We need the ring that a check valve's ball closes on. The ball is hardened steel, 8 mm, pushed by a light spring. It shuts against up to 78 bar while someone works a hand pump; the other way, 2.7 l/min of clean mineral oil passes.

The ring goes into a pocket. Measured from the pocket's mouth, on the ball's side, it is reamed to 8.00 mm for 4.3 mm, then 7.7 mm wide to a flat shoulder at 5.0 mm. A 5.5 mm passage leads on from there. Two of the pockets in each unit are in soft steel and one is in aluminium. In the two steel ones a 3 mm pin comes up the passage and through the ring, and lifts the ball to let oil back, up to 4 l/min. The ring must seal and stay put in all three. That makes 900 a year.

The closed ball bears on a thin rim with 23.8 mm² x 7.8 MPa = 185 N, again and again. Soft steel or aluminium would be dented, so the rim gets its own ring of 100Cr6, turned, hardened to about 60 HRC and then ground.

- **Bore, 5.5 mm:** it carries on the passage without a step. At 2.7 l/min the oil moves at 1.9 m/s. Round the 3 mm pin 16.7 mm² is left, where 4 l/min flows back at 4.0 m/s, which is still easy over so short a way. The 8 mm ball sits well down in it, touching about 43 degrees off the axis.
- **Outside, 8.025 mm:** this gives 0.025 mm of press in the reamed pocket, over 3.5 mm of length.
- **Lead-in:** the first millimetre is 7.5 mm across, so the ring starts straight and its end enters the narrower 7.7 mm part.
- **Length, 5 mm:** the ring rests on the shoulder and ends level with the pocket's mouth. Pressure on the closed ball pushes it further home.

The sealing face is ground flat, which leaves the rim sharp, but with a fine burr and only as round as hardening left the bore. So the rim is then lapped lightly with an 8 mm ball and fine paste, to a hairline band all round, and the ring is washed before it is pressed in.

The model, in CadQuery:

```python
"""Check seat."""

import cadquery as cq


def section(outside):
    """Half the section of a round piece, to revolve about z."""
    axis = [(0, outside[-1][1]), (0, outside[0][1])]
    return cq.Workplane("XZ").polyline([(d / 2, z) for d, z in outside + axis]).close()


CHECK_SEAT = 5.5
CHECK_SEAT_OD = 8
SEAT_L = 5
SEAT_PRESS = 0.025


def seat_outside(d):
    """Its sealing face is at z = 0; the thin end leads it in."""
    return [(d - 0.5, -SEAT_L), (d - 0.5, 1 - SEAT_L), (d + SEAT_PRESS, 1.5 - SEAT_L), (d + SEAT_PRESS, 0)]


outside = CHECK_SEAT_OD
bore = CHECK_SEAT

seat = (
    section(seat_outside(outside))
    .revolve(360, (0, 0), (0, 1))
    .faces(">Z")
    .workplane(origin=(0, 0, 0))
    .hole(bore)
)

result = seat
```
